A work lamp of 450 g has to stand on top of a 40 mm wide aluminium cross bar with its 30 mm foot clear of two cables, up to 13 mm thick, that run along the bar's front and rear edges, about 35 mm apart at the closest. This spacer goes between lamp and bar. Two upright sleeves of 12 mm diameter rise through the bar 255 mm apart, one round the lamp's M8 stud and one round a second M8 bolt, and they must pass through the part as well; the machine shakes and works in rain, and 30 are needed a year.

The lamp's foot must come to more than 13 mm above the bar, and the part must fit between the cables. A 25 × 25 × 2 mm square tube does both: it lifts the foot by 25 mm and leaves about 5 mm to the cable on each side.

Its flat faces sit squarely on the bar and under the foot. The second bolt keeps it from turning when somebody aims the lamp.

Two 12.2 mm holes go through the upper and lower walls, 255 mm apart and 30 mm from the ends. They let the 12 mm sleeves through, so the bolts clamp on the sleeves and can't crush the 2 mm walls.

Sawn 6063 tube, 315 mm long, needs only drilling. The ends are square and take standard caps against the rain.

The model, in build123d:

```python
"""Lamp arm, drawn standing on one end: z runs along the tube, and x points up from the bar to the lamp's foot.
LAMP_X, LAMP_ARM_X and LAMP_BOLT_X count along the bar from its middle."""

from math import radians, sin, tan
from build123d import *

ARM_TUBE = (25, 25, 2)
TUBE_EDGE = 2
CRUSH_HOLE = 12.2
LAMP_X, LAMP_ARM_X, LAMP_BOLT_X = -300, (-330, -15), -45
X = Vector(1, 0, 0)
Z = Vector(0, 0, 1)


def sind(a):
    return sin(radians(a))


def tand(a):
    return tan(radians(a))


def at(point, way=Z, across=None):
    """A place whose z points along way."""
    return Location(Plane(origin=point, z_dir=way, x_dir=across))


def outline(*corners):
    """A face through corners (x, y); a third number rounds that corner, or chamfers it if it is negative."""
    ends, edges = [], []
    for before, here, after in zip(corners[-1:] + corners[:-1], corners, corners[1:] + corners[:1]):
        p, r = Vector(*here[:2]), here[2] if len(here) > 2 else 0
        u, v = (Vector(*before[:2]) - p).normalized(), (Vector(*after[:2]) - p).normalized()
        half = u.get_angle(v) / 2
        reach = r / tand(half) if r > 0 else -r
        ends.append((p + u * reach, p + v * reach))
        if r > 0:
            edges.append(Edge.make_three_point_arc(ends[-1][0], p + (u + v).normalized() * (r / sind(half) - r), ends[-1][1]))
        elif r:
            edges.append(Edge.make_line(*ends[-1]))
    edges += [Edge.make_line(a[1], b[0]) for a, b in zip(ends, ends[1:] + ends[:1]) if (a[1] - b[0]).length > 1e-6]
    face = Face(Wire(edges))
    return face if face.normal_at().Z > 0 else -face


def pad(face, low, high, plane=Plane.XY, mode=Mode.ADD):
    """Extrudes a face, drawn on plane, from low to high along the plane's normal."""
    extrude(plane.offset(low) * face, high - low, dir=plane.z_dir, mode=mode)


def slab(w, h, r=0, x=0, y=0):
    return outline((x - w / 2, y - h / 2, r), (x + w / 2, y - h / 2, r), (x + w / 2, y + h / 2, r), (x - w / 2, y + h / 2, r))


def disc(d, x=0, y=0):
    return Face(Wire.make_circle(d / 2, Plane((x, y, 0))))


def holes(d, points, way=Z, depth=None):
    """Holes along way through everything, or to depth on each side of their points."""
    with Locations(*[at(p, way) for p in points]):
        Hole(d / 2, depth)


def tube_face(size):
    """A rectangular tube (width, height, wall), a round one (diameter, wall) or a rod (diameter) in section."""
    if len(size) == 1:
        return disc(*size)
    if len(size) == 2:
        return Face(disc(size[0]).outer_wire(), [disc(size[0] - 2 * size[1]).outer_wire()])
    return Face(slab(*size[:2], TUBE_EDGE).outer_wire(), [slab(size[0] - 2 * size[2], size[1] - 2 * size[2]).outer_wire()])


def cut_length(face, length, start=0, end=0):
    """A sawn length of a section along z; start and end are its mitres."""
    pad(face, -60 * bool(start), length + 60 * bool(end))
    if start:
        split(bisect_by=Plane((0, 0, 0), z_dir=(-tand(start), 0, 1)), keep=Keep.TOP)
    if end:
        split(bisect_by=Plane((0, 0, length), z_dir=(-tand(end), 0, 1)), keep=Keep.BOTTOM)


def tube(size, length, start=0, end=0):
    cut_length(tube_face(size), length, start, end)


with BuildPart() as p:
    tube(ARM_TUBE, LAMP_ARM_X[1] - LAMP_ARM_X[0])
    holes(CRUSH_HOLE, [(0, 0, x - LAMP_ARM_X[0]) for x in (LAMP_X, LAMP_BOLT_X)], X)

result = p.part
```
